- Holds the cells of a robot's slide-in battery and guides it into its bay by hand. 40 a year.
- Datum: the bay's end wall and centre line.
- Bay: 94 × 52.5 inside, corner radius 4.5. The pack must be able to go 0.8 past its latched place, so that the latches can snap.
- In that place the battery's front plate, 93 × 51.5 with corner radius 4, has its back 122.3 ahead of the end wall.
- Cells: a block 88.6 × 47.1 × 88, glued into the case. Its rear is 19.8 ahead of the end wall when the pack is latched; its front rests against a plug on the front plate's back, which reaches 14.5 into the case.
- A contact plug, 26 × 10, looks out at the centre of the rear. It meets blades 8 long on the end wall.
- A pin on the end wall, 6 across and 13 long, stands 18 to the right of the centre, seen from the bay's mouth, and 16 above it. It must stop a pack that is upside down.
- Two latch hooks, 10 high, come out through the sides 1 above the centre line, within the first 8.5 behind the front plate.
- Carried about loose, and dropped now and then.

The pack leaves the robot every day, so its case is printed in ABS, which takes a drop better than brittle resin.

It is 121.5 mm long: 122.3 less the 0.8 mm of overtravel. Outside it is 93 × 51.5 mm, which leaves 0.5 mm all round in the bay. The 2 mm wall leaves 0.2 mm round the cells. Forward the front plate's plug stops them, but toward the rear a plain case would leave them to the glue alone: the rear wall lies 17 mm behind them (19.8 less 0.8 and the 2 mm wall), and a fall on the rear end could throw them onto the contact plug and its leads. The rear wall therefore has a ledge inside along each short side, 6 mm wide and reaching 16.5 mm forward, which catches the cells after 0.5 mm.

The rear edge narrows by 1.5 mm over 3 mm, so it finds the bay's mouth. The rear wall has a 26.6 × 10.6 mm opening for the contacts and one 8 mm hole for the pin. Turned upside down, the pack shows the pin solid wall, and it stops 5 mm before the blades arrive.

Slots 10.6 mm high, open to the front, let the hooks out. The latches can therefore be fitted to the front plate first and slid in with it.

CAD program (CadQuery, mm):

```python
"""Battery case, where it sits latched in the robot: the bay's end wall is at y = 25.8, its centre line at x = 0, z = 385.25. The bay's mouth lies toward -y, and z points up."""

import math

import cadquery as cq

LEAD_IN = 0.5
GAP = 0.3  # round the hooks and the contact plug
BATTERY_W, BATTERY_Z, BATTERY_Y, BATTERY_R, CASE_WALL = 93, (359.5, 411), (-99, 25), 4, 2
MOUTH_LEAD, CASE_TAPER = 1.5, 3  # the mouth's chamfer, and the length over which the case's end narrows by as much
POCKET_Z = (377, 395.5)
FACE_T = 2.5
HOOK_Y = (-93.8, -88)
HOOK_H = 10
BLADES = (26, 8, 10)
CELLS_Y = 6  # the rear of the cells
LEDGE_W, LEDGE_GAP = 6, 0.5  # the ledges that catch the cells: their width, and how far behind the cells they stand
KEY_AT = (18, 16)
KEY_D = 6

BATTERY_MID, POCKET_MID = sum(BATTERY_Z) / 2, sum(POCKET_Z) / 2
FACE_BACK = BATTERY_Y[0] + FACE_T
LEDGE_Y = CELLS_Y + LEDGE_GAP


def facing(y):
    """The workplane at y, on the battery's centre line: its sketch is in z and x, and extrudes toward +y."""
    return cq.Workplane("ZX", origin=(0, y, BATTERY_MID))


def span(size, middle=0):
    return (middle - size / 2, middle + size / 2)


def block(xs, ys, zs):
    return (
        cq.Workplane("XY")
        .box(xs[1] - xs[0], ys[1] - ys[0], zs[1] - zs[0], centered=False)
        .translate((xs[0], ys[0], zs[0]))
    )


def battery_section(grow):
    return (
        cq.Sketch()
        .rect(BATTERY_Z[1] - BATTERY_Z[0] + 2 * grow, BATTERY_W + 2 * grow)
        .vertices()
        .fillet(BATTERY_R + grow)
    )


rear = BATTERY_Y[1]
taper_y = rear - CASE_TAPER

case = facing(taper_y).placeSketch(battery_section(0)).extrude(FACE_BACK - taper_y)
case = case.union(
    facing(taper_y)
    .placeSketch(battery_section(0))
    .extrude(CASE_TAPER, taper=math.degrees(math.atan2(MOUTH_LEAD, CASE_TAPER)))
)
case = (
    case.cut(facing(LEDGE_Y).placeSketch(battery_section(-CASE_WALL)).extrude(FACE_BACK - rear))
    .cut(
        block(
            span(BATTERY_W - 2 * CASE_WALL - 2 * LEDGE_W),
            (CELLS_Y, rear - CASE_WALL),
            (BATTERY_Z[0] + CASE_WALL, BATTERY_Z[1] - CASE_WALL),
        )
    )  # leaves a ledge along each short side
    .cut(block(span(2 * BATTERY_W), (FACE_BACK, HOOK_Y[1] + GAP), span(HOOK_H + 2 * GAP, POCKET_MID)))
    .cut(block(span(BLADES[0] + 2 * GAP), (0, rear), span(BLADES[2] + 2 * GAP, BATTERY_MID)))
)
case = (
    case.copyWorkplane(facing(rear))
    .pushPoints([(KEY_AT[1], KEY_AT[0])])
    .cskHole(KEY_D + 2, KEY_D + 2 + 2 * LEAD_IN, 90, depth=CASE_WALL)
)

result = case
```
